- Seals round the upright power plug in the floor of a drone's battery tub, where rain may stand briefly.
- Plug body: 13.6 x 5.2 mm, 1 mm corners, centred on the datum.
- Below: a recess in the tub's floor, 17.9 x 9.5 mm.
- Above: the battery's flat underside, with an opening of 15.8 x 7.4 mm round the plug.
- Gap from recess to battery: 1.3 mm with the battery pushed home, 1.6 mm when the drone hangs from it.
- The battery comes and goes at every flight, and the seal must stay behind.
- 10,000 a year, -20 to 55 °C.

The gap changes by 0.3 mm in use, so thickness decides this part. Foam of 2 mm is squeezed by 35% with the battery home and still by 20% when the drone hangs. A 1.6 mm sheet would have no squeeze left in the second case.

I use closed-cell foam with adhesive on the lower face, so it stays in the recess when the battery leaves. It is die-cut from sheet.

The hole is 13.4 x 5.0 mm, 0.1 mm tight on every side, and hugs the plug even with no battery in place. The ring is 2.1 mm wide, which makes it 17.6 x 9.2 mm outside. The opening above takes up the first 1.1 mm next to the plug, so about 0.9 mm remains under the battery's flat face to seal against.

The model, in OpenSCAD:

```openscad
/* Plug gasket. Hugs the battery's inlet, between the bay's floor and the pack.
The brief's datum, the plug's centre, lies at x = 0, y = 43.2 here; the adhesive face is at z = 0. */

$fn = 96;

PLUG_GASKET_W = 2;
PLUG_GASKET_T = 2;
XT30 = [13.6, 5.2];
XT30_Y = 43.2;

eps = 0.01;

module xt30_window(grow) {
    r = 1;
    translate([0, XT30_Y])
        offset(r = r + grow)
            square([XT30[0] - 2 * r, XT30[1] - 2 * r], center = true);
}

difference() {
    linear_extrude(PLUG_GASKET_T)
        xt30_window(PLUG_GASKET_W);
    translate([0, 0, -eps])
        linear_extrude(PLUG_GASKET_T + 2 * eps)
            xt30_window(-0.1);
}
```
